- Carries and wires a small robot's electronics; 20 a year, soldered by hand.
- Datum: robot's centre, y rearward; mm; angles anticlockwise. Ø is each pin's hole.
- Snap posts, Ø4, grip 1.6: (±28, -32), (±28, 23.5).
- 40-pin socket (-2, 5.1); 24-pin (-2, 33), -90°. Pitch 2.54, rows 15.24, Ø0.8.
- Servo sockets, 3 pins, pitch 2.5, Ø0.95: x ±15.5; y 26, 31, 36, 41.
- Ranger sockets, 3 pins, pitch 2, Ø0.75: x -2; y 27.5, 33.5, 39.5.
- Regulator, 3 pins, pitch 2.54, Ø1.1: (22, 31.5), -90°.
- Capacitors, Ø1.1: pins 34 apart at (-5, 57), can 10 across; 5 apart at (-8, -29).
- Switch, 3 pins, pitch 4.7, Ø1.6: (14.5, 46.5).
- Ribbon socket, 12 pins, pitch 1.25, Ø0.5: (-11.5, -47).
- Battery socket, 2 pins, pitch 2.5, Ø1: (28, 16.5), 90°.
- A turning bracket reaches back to y = -53.5.
- Current: 2.6 A.

The snap posts grip 1.6 mm, so the board is standard FR4 of that thickness. It has two copper layers, which allow a ground area beside the 2.6 A supply. Etching and drilling need no tooling worth counting at 20 a year, and leaded parts suit hand soldering.

The outline follows from what stands on it. In front it ends at y = -52, 5 mm ahead of the ribbon socket's pins and 1.5 mm short of the turning bracket. Behind, it ends at y = 63, just past the rear capacitor, whose can reaches 62. That makes 115 mm.

The width is 64 mm: the post holes at x = ±28 keep 2 mm of board outside them. The corners are rounded to 1 mm.

The holes follow the parts' pins, from 0.5 mm for the ribbon socket to 1.6 for the switch. The ranger sockets' holes lie between the two pin rows of the 24-pin socket, so those sockets can go on the underside and use the same area twice.

CAD program (CadQuery, mm):

```python
"""Main board."""

import cadquery as cq

SIDES = {"right": -1, "left": 1}
BOARD_W, BOARD_FRONT, BOARD_REAR, BOARD_T, BOARD_R = 64, -52, 63, 1.6, 1
SUPPORT_X, SUPPORT_YS = 28, (-32, 23.5)
SUPPORT_HOLE = 4
SUPPORTS = [(s * SUPPORT_X, y) for y in SUPPORT_YS for s in SIDES.values()]
GRID, DIP_ROWS = 2.54, 15.24  # JEDEC 600 mil dual-in-line
CONTROLLER_AT, STAMP_AT = (-2, 5.1), (-2, 33)
HEADER_X = 15.5
HEADER_Y = 33.5
HEADER_ROWS = 4
HEADER_PITCH = 5
SENSOR_PITCH = 6  # ranger sockets, under the stamp module
REGULATOR_AT = (22, 31.5)
REAR_CAP_AT = (-5, 57)
REAR_CAP_PITCH = 34
FRONT_CAP_AT = (-8, -29)
FRONT_CAP_PITCH = 5
SWITCH_AT = (14.5, 46.5)
SWITCH_PITCH = 4.7
RIBBON_AT, BATTERY_AT = (-11.5, -47), (28, 16.5)
RIBBON = dict(ways=12, pitch=1.25, first=-1, hole=0.5)  # Molex PicoBlade 53047
POWER = dict(ways=2, pitch=2.5, first=1, hole=1)  # JST XH
SENSOR = dict(ways=3, pitch=2, first=1, hole=0.75)  # JST PH
DRIVE = dict(ways=3, pitch=2.5, first=-1, hole=0.95)  # JST EH: neither its plug nor a ranger's enters the other's socket


def row(ways, pitch):
    return [((k - (ways - 1) / 2) * pitch, 0) for k in range(ways)]


def dip_pins(count):
    """Pins of a dual-in-line package in the order of their numbers, about its middle."""
    xs = [(k - (count / 2 - 1) / 2) * GRID for k in range(count // 2)]
    return [(x, -DIP_ROWS / 2) for x in xs] + [(x, DIP_ROWS / 2) for x in reversed(xs)]


def circuits(kind):
    """Pins of a wire connector in the order of their circuit numbers."""
    return row(kind["ways"], -kind["first"] * kind["pitch"])


PORTS = {"right": ["front servo", "middle servo", "pan servo", "rear servo"], "left": ["front servo", "middle servo", "rear servo", "spare"]}
RANGERS = [("left", "nose ranger"), ("left", "side ranger"), ("right", "side ranger")]
SOLDERED = {
    "Controller": (CONTROLLER_AT, 0, dip_pins(40), 0.8),
    "Stamp": (STAMP_AT, -90, dip_pins(24), 0.8),
    **{(side, port): ((SIDES[side] * HEADER_X, HEADER_Y + y), 90 + 90 * SIDES[side], circuits(DRIVE), DRIVE["hole"])  # ground, the first pin, is outboard
       for side in SIDES for port, (y, _) in zip(PORTS[side], row(HEADER_ROWS, HEADER_PITCH))},
    **{port: ((STAMP_AT[0], HEADER_Y + y), 0, circuits(SENSOR), SENSOR["hole"]) for port, (y, _) in zip(RANGERS, row(len(RANGERS), SENSOR_PITCH))},
    "Regulator": (REGULATOR_AT, -90, row(3, GRID), 1.1),
    "Rear capacitor": (REAR_CAP_AT, 0, row(2, REAR_CAP_PITCH), 1.1),
    "Front capacitor": (FRONT_CAP_AT, 180, row(2, FRONT_CAP_PITCH), 1.1),
    "Switch": (SWITCH_AT, 0, row(3, SWITCH_PITCH), 1.6),
    "Ribbon socket": (RIBBON_AT, 0, circuits(RIBBON), RIBBON["hole"]),
    "Battery socket": (BATTERY_AT, 90, circuits(POWER), POWER["hole"]),
}


def pin_places(part):
    """Where the pins of a soldered part lie on the board."""
    at, turn, pins, _ = SOLDERED[part]
    place = cq.Location((*at, 0), (0, 0, 1), turn)
    return [(place * cq.Location((*pin, 0))).toTuple()[0][:2] for pin in pins]


board = (
    cq.Workplane("XY")
    .center(0, (BOARD_FRONT + BOARD_REAR) / 2)
    .rect(BOARD_W, BOARD_REAR - BOARD_FRONT)
    .extrude(BOARD_T)
    .edges("|Z")
    .fillet(BOARD_R)
)
board = board.faces(">Z").workplane(origin=(0, 0, 0)).pushPoints(SUPPORTS).hole(SUPPORT_HOLE)
for part, (*_, hole) in SOLDERED.items():
    board = board.faces(">Z").workplane(origin=(0, 0, 0)).pushPoints(pin_places(part)).hole(hole)

result = board
```
